This is the floor of the belt case at the foot of an electric cylinder, and it passes the cylinder's thrust, up to 11.5 kN, into the leg's joint. Zero is the screw's axis on the joint's top face, with x toward the motor. The joint's foot covers x ±60, y ±56, with M10 threads at (±46, ±44) and 8 mm dowels at (±46, 0). On top stands a frame with an outline from x −83 to 177 and y ±78, open inside from x −65 to 167 and y ±60. Six M8 screws come down through it at x −73, 47 and 167, y ±68, and reach 18.5 mm into this part. Two 8 mm dowels stand out of it by 12 mm at (−13, −68) and (107, 68). A fitter must be able to see the belt round the pulley at x 116, 85 mm across, and check its tension from below. Keep weight down; 180 a year.

Thrust comes down the frame's walls and leaves through the joint's foot. The foot's edges lie only 4 to 5 mm inside three of those walls, so the plate works in shear: 11.5 kN over two 120 mm edges, 20 mm thick, is 2.4 MPa. Aluminium 6061 is ample and light, milled from plate and anodised.

The 20 mm thickness comes from the screws. It gives the M8s their 18.5 mm of thread, and still leaves 9.5 mm under the M10 heads, which are sunk from above.

Dowel holes are bored 8.03 mm for a sliding fit, since the dowels are pressed into the neighbours.

The belt is seen through a 100 × 96 mm window centred on the far pulley. It starts at x 66, 6 mm clear of the joint's foot. Four blind M4 threads round it hold a cover. The lower outer edge is chamfered by 1.5 mm.

The part in CadQuery (millimetres):

```python
"""Case bottom."""

import cadquery as cq

THREAD = {4: (3.3, 0.7), 5: (4.2, 0.8), 6: (5, 1), 8: (6.8, 1.25), 10: (8.5, 1.5), 12: (10.2, 1.75), 16: (14, 2)}
CLEAR = {4: 4.5, 5: 5.5, 6: 6.6, 8: 9, 10: 11, 12: 13.5}
COUNTERBORE = {4: (8, 4), 8: (14, 8.5), 10: (18, 10.5)}
DOWEL_SLIP = 8.03
LEAD_IN = 0.5


def corners(x, y):
    return [(-x, -y), (x, -y), (x, y), (-x, y)]


YOKE_SCREWS, YOKE_DOWELS = corners(46, 44), [(-46, 0), (46, 0)]
CASE_BACK, CASE_L, CASE_W, CASE_R, CASE_EDGE = 83, 260, 156, 3, 1.5
CASE_MID = CASE_L / 2 - CASE_BACK
BOTTOM_T = 20
CASE_SCREWS = [(CASE_MID + 120 * i, y) for i in (-1, 0, 1) for y in (-68, 68)]
CASE_DOWELS = [(CASE_MID - 60, -68), (CASE_MID + 60, 68)]
MOTOR_X = 116
WINDOW = (100, 96, 12)
HATCH_SCREWS = corners(38, 55)


def top(z):
    return cq.Workplane("XY", origin=(0, 0, z))


def under(z):
    """A face that looks down."""
    return cq.Workplane(cq.Plane((0, 0, z), (1, 0, 0), (0, 0, -1)))


def blind_thread(size, depth):
    drill, pitch = THREAD[size]
    return drill, size, depth, depth + 3 * pitch


def rounded_block(x, length, width, radius, thickness):
    return (
        cq.Workplane("XY")
        .center(x, 0)
        .rect(length, width)
        .extrude(thickness)
        .edges("|Z")
        .fillet(radius)
    )


HATCH_THREADS, HATCH_THREAD_DEPTH = [(MOTOR_X + x, y) for x, y in HATCH_SCREWS], 9

plate = rounded_block(CASE_MID, CASE_L, CASE_W, CASE_R, BOTTOM_T)
window = rounded_block(MOTOR_X, *WINDOW, BOTTOM_T)

result = (
    plate.faces("<Z")
    .edges()
    .chamfer(CASE_EDGE)
    .copyWorkplane(top(BOTTOM_T))
    .pushPoints(YOKE_SCREWS)
    .cboreHole(CLEAR[10], *COUNTERBORE[10])
    .copyWorkplane(top(BOTTOM_T))
    .pushPoints(CASE_SCREWS)
    .hole(8)
    .copyWorkplane(top(BOTTOM_T))
    .pushPoints(CASE_DOWELS)
    .cskHole(DOWEL_SLIP, DOWEL_SLIP + 2 * LEAD_IN, 90)
    .copyWorkplane(under(0))
    .pushPoints(YOKE_DOWELS)
    .cskHole(DOWEL_SLIP, DOWEL_SLIP + 2 * LEAD_IN, 90)
    .cut(window)
    .copyWorkplane(under(0))
    .pushPoints(HATCH_THREADS)
    .cboreHole(*blind_thread(4, HATCH_THREAD_DEPTH))
)
```
